This part holds the top of a landing-gear leg under a drone's frame. It fits the front right corner and, turned half round, the rear left one: 400 a year.

From the frame's middle, with u forward, y to the left and w up from the rail's mid-height, the rail's underside is at w = -35, between y = -180 and -210, and ends at u = 328. It offers two M6 threads, at (u, y) = (238, -195.3) and (320, -188.3), reached from below. An arm's hinge block is bolted to the rail's outer face, from y = -210 outward; up to u = 328 it hangs no lower than w = -56.5. Inboard, a cover reaches out to y = -164.

The leg is a 30 mm tube. Its axis passes through (287, -191, -55) and runs down, leaning 11° forward and 12° outward. The tube's end is 8 mm above that point, and a 7.5 mm cross hole, lying fore and aft, is 26 mm below it.

The 118 kg machine stands on four such legs and may touch down at 1 m/s, with nothing to soften it. Mud, water and pesticide.

A touchdown puts 118 × 1² / 2 = 59 J into four legs, about 15 J each, so the tube needs a long, close hold rather than a thin clamp. I mill the socket from solid 6061-T6 and anodise it. At 400 a year the compound angle is a matter of fixturing, not of a casting tool.

The bore is 30.3 mm, sunk along the leg's axis to a flat end, so the tube pushes on metal and not on its bolt. The boss follows the leg down and gives roughly 65 mm of engagement. One M6 bolt crosses tube and boss and threads into the far wall; it only keeps the leg from dropping out or turning.

The top is a flat foot along the rail. Each M6 screw has 12 mm of metal under its head, at the bottom of an 11 mm counterbore open from below. A shallow flute runs down the outer face.

The part in CadQuery (millimetres):

```python
"""Right leg socket."""

import math
import cadquery as cq

rail_l = 656
rail_h = 70
rail_w = 30
rail_in = 180  # half the clear width of the frame
rail_out, rail_mid, rail_end, rail_top = rail_in + rail_w, rail_in + rail_w / 2, rail_l / 2, rail_h / 2


def sin(angle):
    return math.sin(math.radians(angle))


def cos(angle):
    return math.cos(math.radians(angle))


def tan(angle):
    return math.tan(math.radians(angle))


def bore(at, way, d, depth):
    return cq.Workplane(cq.Plane(origin=at, normal=way)).circle(d / 2).extrude(depth)


plug_from, plug_play, plug_screws = 228, 0.3, ((238, 0), (320, 7))  # the threads are in a plug inside the rail; (u, inboard): a straight driver passes the leg
plug_mid = rail_mid + plug_play  # the plug lies against the rail's outer wall
frame_screws = [(u, -(plug_mid - inboard)) for u, inboard in plug_screws]  # (u, y) of the M6 threads
skid_d = 30
skid_splay = 12
leg_u, leg_w, leg_y, leg_rake = 287, -55, -191, 11  # on the leg's axis, near its top end in the socket
leg_way = cq.Vector(sin(leg_rake), -cos(leg_rake) * tan(skid_splay), -cos(leg_rake)).normalized()
leg_top, leg_bolt = -8, 26  # along the leg
leg_bolt_way = cq.Vector(-cos(leg_rake), 0, -sin(leg_rake))
leg_flange_w, leg_screw_w, leg_face = -57, -47, 223
leg_flute, flute_w, flute_deep = ((301, -50), (313, -114)), 6, 2.5  # along the boss's outer face
m6, m6_pitch, m6_clear = 6, 1, 6.6


def leg_point(along):
    return cq.Vector(leg_u, leg_y, leg_w) + leg_way * along


boss = [(245, leg_flange_w), (250, -85), (275, -114), (321, -105), (312, leg_flange_w)]
flange = [(plug_from, -rail_top), (231, -50), *boss, (322, leg_flange_w), (rail_end, -52), (rail_end, -rail_top)]
inner_face = cq.Workplane("XZ", origin=(0, -171, 0))

socket = (
    inner_face.polyline(flange).close().extrude(rail_out - 1 - 171)
    .edges(
        cq.selectors.NearestToPointSelector((boss[0][0], -190, boss[0][1]))
        + cq.selectors.NearestToPointSelector((boss[4][0], -190, boss[4][1]))
    )
    .fillet(6.5)
)
socket = socket.union(inner_face.polyline(boss).close().extrude(leg_face - 171))

(top_u, top_w), (low_u, low_w) = leg_flute
flute = (
    cq.Workplane("XZ", origin=(0, -leg_face, 0))
    .polyline([
        (low_u - flute_w / 2, low_w),
        (top_u - flute_w / 2, top_w),
        (top_u + flute_w / 2, top_w),
        (low_u + flute_w / 2, low_w),
    ])
    .close()
    .extrude(-flute_deep)
)
socket = socket.cut(flute)

frame_holes = cq.Workplane("XY", origin=(0, 0, leg_screw_w)).pushPoints(frame_screws)
socket = socket.cut(frame_holes.circle(m6_clear / 2).extrude(12))
socket = socket.cut(frame_holes.circle(11 / 2).extrude(-70))

socket = socket.cut(bore(leg_point(leg_top + 90), leg_way * -1, skid_d + 0.3, 90))

head = leg_point(leg_bolt) - leg_bolt_way * 18
thread = head + leg_bolt_way * 30
result = (
    socket
    .cut(bore(head - leg_bolt_way * 14, leg_bolt_way, 11, 14))
    .cut(bore(head, leg_bolt_way, m6_clear, 6))
    .cut(bore(thread, leg_bolt_way, m6, 16.5))
    .cut(bore(thread, leg_bolt_way, m6 - m6_pitch, 16.5 + 2.5 * m6_pitch))
)
```
